We need the plate that hangs an air-powered bar clamp from its lifting arm. Take the centre of the host's level face as datum. The host has four M12 threads on a 100 mm square. Below, on the centre, comes a vertical steel tube 38.1 mm outside, which will be welded to your part. Four ribs, 6.35 mm thick, stand in the corner between tube and plate, midway between the bolts, and reach 63 mm from the centre; they are welded with 6 mm fillets.

The clamp and its bar hang with about 1,010 N. A tilted bar and the operator's pull together can add 720 N m of bending, and a sideways push 400 N m of twist. Nothing may stand above the seating face. Indoor use, 20 a year.

The part is a flat plate with holes, so it is laser-cut from 12.7 mm S355, which welds readily to the tube.

Bending of 720 N m pulls one pair of bolts, 100 mm from the other pair, with 7.2 kN. They sit 31 mm outside the tube, so the plate sees 223 N m across 140 mm of width: 59 MPa, even if the ribs did nothing.

The plate is 140 mm square. That leaves 20 mm from bolt centre to edge, and 7 mm beyond each rib's end for its weld. Bolt holes are 13.5 mm. The centre hole is 38.5 mm, so the tube enters the plate with 0.2 mm around it. It can stop short of the top, and a weld there stays below the seating face. The corners have a 10 mm radius.

CAD program (OpenSCAD, mm):

```openscad
// Mast flange. The origin is the centre of its underside, z points up, and the host's face lies at z = 12.7.

$fn = 96;

T_1_2 = 12.7;
CLEAR_M12 = 13.5;
// four M12 on a 100 mm square, to the host
FLANGE_W = 140;
FLANGE_PITCH = 100;
FLANGE_HOLE = 38.5;
CORNER_R = 10;

module flange() {
    linear_extrude(height = T_1_2)
        difference() {
            offset(r = CORNER_R)
                square(FLANGE_W - 2 * CORNER_R, center = true);
            circle(d = FLANGE_HOLE);
            for (x = [-1, 1], y = [-1, 1])
                translate([x, y] * FLANGE_PITCH / 2)
                    circle(d = CLEAR_M12);
        }
}

flange();
```
